One bush design is wanted for the inboard ends of two bearing tubes on a bait boat: the propeller's and the rudder's. It guides the shaft, houses its seal and takes end thrust.

- Shaft: 3.96 diameter stainless; 6,600 rpm at the propeller, slow swings at the rudder.
- Tube: 8 outside; its end is bored 6.2 for a depth of 10. The bush is soldered in.
- Lip seal: 4 x 8 x 2, fitted from inboard, in an H8 seat.
- Thrust: a bearing ring of 10 outside diameter presses on the inboard face with about 11 N when the boat runs astern. At the rudder a 9 mm washer lies there.
- Around the propeller tube's end, a recess of 11.4 diameter.

Oil or grease fills the tubes; oil pressure is about 0.01 bar. Two go into each boat, 600 a year.

Guide, seal and thrust face should share one axis, so they are turned in one piece. Phosphor bronze runs well on stainless, takes soft solder and withstands water.

The body is 6.12 x 8, leaving 0.08 on diameter for solder. The bore is 4, a clearance of 0.04 on the shaft. At 6,600 rpm the surface moves at 1.4 m/s, and the tube's oil feeds it.

The head is 11 x 4. Its inboard end is bored to 8 for the seal, 2.3 deep, with a 0.2 lead-in so that the seal's rim enters without damage. That leaves a 1.5 wall round the seal and 1.7 mm of bronze behind it. The bore's edge at the seat's floor is plain, only deburred, and the running bore is 9.7 long in all.

The thrust ring touches only outside the seal, on the annulus between 8.4 and 10. That is about 23 mm², or 0.5 MPa at 11 N. A seat only as deep as the seal is wide would not assure this: a seal 0.2 over its nominal width would stand proud by that much and take the thrust itself. In the seat of 2.3 even that seal lies 0.1 below the face, provided that it is pressed home on the floor, with a punch slimmer than 8. The head's underside seats on the tube and sets the bush's depth.

The model, in OpenSCAD:

```openscad
// Gland bush.

$fn = 96;
eps = 0.01;

CHAMFER = 0.4;
BUSH_BORE = 4;
BUSH_D = 6.12;
BUSH_L = 8;
GLAND_HEAD = [11, 4];  // diameter, height
LIP_SEAL = [8, 2];     // diameter, width
LIP_LEAD_IN = 0.2;
LIP_ROOM = 0.3;  // extra depth of the seat: a seal 0.2 over its width stays below the thrust face

// A round piece from its half section [r, z].
module turned(profile) {
    rotate_extrude()
        polygon(profile);
}

function bush_profile(head) = [
    [head[0] / 2, -head[1]],
    [head[0] / 2, 0],
    [BUSH_D / 2, 0],
    [BUSH_D / 2, BUSH_L - 2 * CHAMFER],
    [BUSH_D / 2 - CHAMFER / 2, BUSH_L]
];

// Seat of the lip seal, going up from z = 0, with a 45 degree lead-in.
module seal_seat() {
    r = LIP_SEAL[0] / 2;
    translate([0, 0, -eps]) {
        cylinder(r = r, h = LIP_SEAL[1] + LIP_ROOM + eps);
        cylinder(r1 = r + LIP_LEAD_IN + eps, r2 = r, h = LIP_LEAD_IN + eps);
    }
}

difference() {
    turned(concat(
        [[BUSH_BORE / 2, -GLAND_HEAD[1]]],
        bush_profile(GLAND_HEAD),
        [[BUSH_BORE / 2, BUSH_L]]
    ));
    translate([0, 0, -GLAND_HEAD[1]])
        seal_seat();
}
```
